A T-shaped receiver antenna, 89 mm long, has to be carried beside the nose of a quadcopter without ever turning into a propeller. The datum is the centre of an oval opening, on the outside of a 2.2 mm plastic wall; the opening is 4.8 mm wide and 8.4 mm high. The antenna's long wire runs fore and aft, 5.7 mm out from the wall. At its middle is a boss 3.4 mm thick and 8 mm long, and from there a 3 mm stem points inward through the opening for 10 mm. The propeller's disc lies 3.3 mm above the wire's axis, and its edge comes within 1.7 mm of that axis sideways. The holder must go in from outside, stay put in crashes and give when hit. 800 a year.

Turning is the danger here, so both joints are keyed. An oval plug fits the wall, 0.15 mm oversize all round, and a fork cradles the antenna's boss. The stem is gripped in a 2.7 mm bore, 0.3 mm under its size.

TPU makes these stretched fits possible and lets the holder yield in a crash. It also lets a lip be pushed through the opening. The lip stands about 0.7 mm beyond the oval at top and bottom and springs out behind the wall. Outside, a 1 mm flange stops the plug. The piece is moulded whole.

The fork starts 6.8 mm square and narrows outward. Its slot is 3.4 mm wide, with a round floor centred 5.7 mm from the wall. The end is cut on a slope, so the upper prong is the shorter, because the propeller passes above. The lower prong reaches further out and supports the boss.

The model, in build123d:

```python
"""Dipole holder. An oval plug keys it in the cheek, the plastic wall beside the nose, whose outside is z = 0, with +z outward and +y up; a fork cradles the dipole's T, and the bore grips its stem"""

from math import asin, atan2, cos, hypot, radians, sin, tan
from build123d import *

CORNERS = {"front right": (1, 1), "front left": (-1, 1), "rear left": (-1, -1), "rear right": (1, -1)}
GRIP = 0.15  # radial interference of the plug in the wall, and of the bore on the stem


def four(x, y, middle=0):
    return [(i * x, middle + j * y) for i, j in CORNERS.values()]


def grown(circles, by):
    return [(x, y, r + by) for x, y, r in circles]


def tangents(circles):
    """Start, end and heading of the straight from each circle to the next."""
    runs = []
    for (x0, y0, r0), (x1, y1, r1) in zip(circles, circles[1:] + circles[:1]):
        a = atan2(y1 - y0, x1 - x0) + asin((r0 - r1) / hypot(x1 - x0, y1 - y0))
        runs.append(((x0 + r0 * sin(a), y0 - r0 * cos(a)), (x1 + r1 * sin(a), y1 - r1 * cos(a)), (cos(a), sin(a))))
    return runs


def outline(circles, plane=Plane.XY):
    """The face inside a belt that runs anticlockwise round circles (x, y, r); r < 0 is a hollow."""
    runs, edges = tangents(circles), []
    for (start, end, heading), following in zip(runs, runs[1:] + runs[:1]):
        edges += [Edge.make_line(start, end), Edge.make_tangent_arc(end, heading, following[0])]
    return plane * Face(Wire(edges))


def level(z):
    return Plane.XY.offset(z)


CAGE_HALF = 15.8
CAGE_WALL = 2.2
CAGE_DRAFT = 0.6
CAGE_INSIDE = CAGE_HALF - CAGE_WALL
DIPOLE_X = -21.4
DIPOLE_Z = 12.9
DIPOLE_STEM_D = 3
DIPOLE_BOSS_D = 3.4
DIPOLE_SEAT, DIPOLE_FORK = [(0, -1.8, 2.4), (0, 1.8, 2.4)], [(x, y, 1.5) for x, y in four(1.9, 1.9)]


def cheek_face(z):
    """Half the width between the cheeks at that height."""
    return CAGE_INSIDE - z * tan(radians(CAGE_DRAFT))


def cheek_outside(z):
    return CAGE_HALF - z * tan(radians(CAGE_DRAFT))


wall, reach = cheek_outside(DIPOLE_Z) - cheek_face(DIPOLE_Z), -DIPOLE_X - cheek_outside(DIPOLE_Z)
with BuildPart() as part:
    extrude(outline(grown(DIPOLE_SEAT, 1.2)), 1, dir=(0, 0, 1))
    loft([outline(DIPOLE_FORK), outline(grown(DIPOLE_FORK, -0.25), level(reach + 2))], ruled=True)
    split(bisect_by=Plane((0, 0, reach + 0.8), z_dir=(0, 1, 4)), keep=Keep.BOTTOM)  # the upper prong is the shorter, away from the propeller
    extrude(outline(grown(DIPOLE_SEAT, GRIP)), wall, dir=(0, 0, -1))
    loft([outline([(x, 1.3 * y, r + GRIP) for x, y, r in DIPOLE_SEAT], level(-wall)), outline(grown(DIPOLE_SEAT, -GRIP), level(-wall - 1))], ruled=True)  # lip behind the cheek
    with BuildSketch(Plane.YZ):
        with Locations((0, reach + 2)):
            SlotCenterToCenter(4, DIPOLE_BOSS_D, rotation=90)
    extrude(amount=4, both=True, mode=Mode.SUBTRACT)
    Hole(DIPOLE_STEM_D / 2 - GRIP)

result = part.part
```
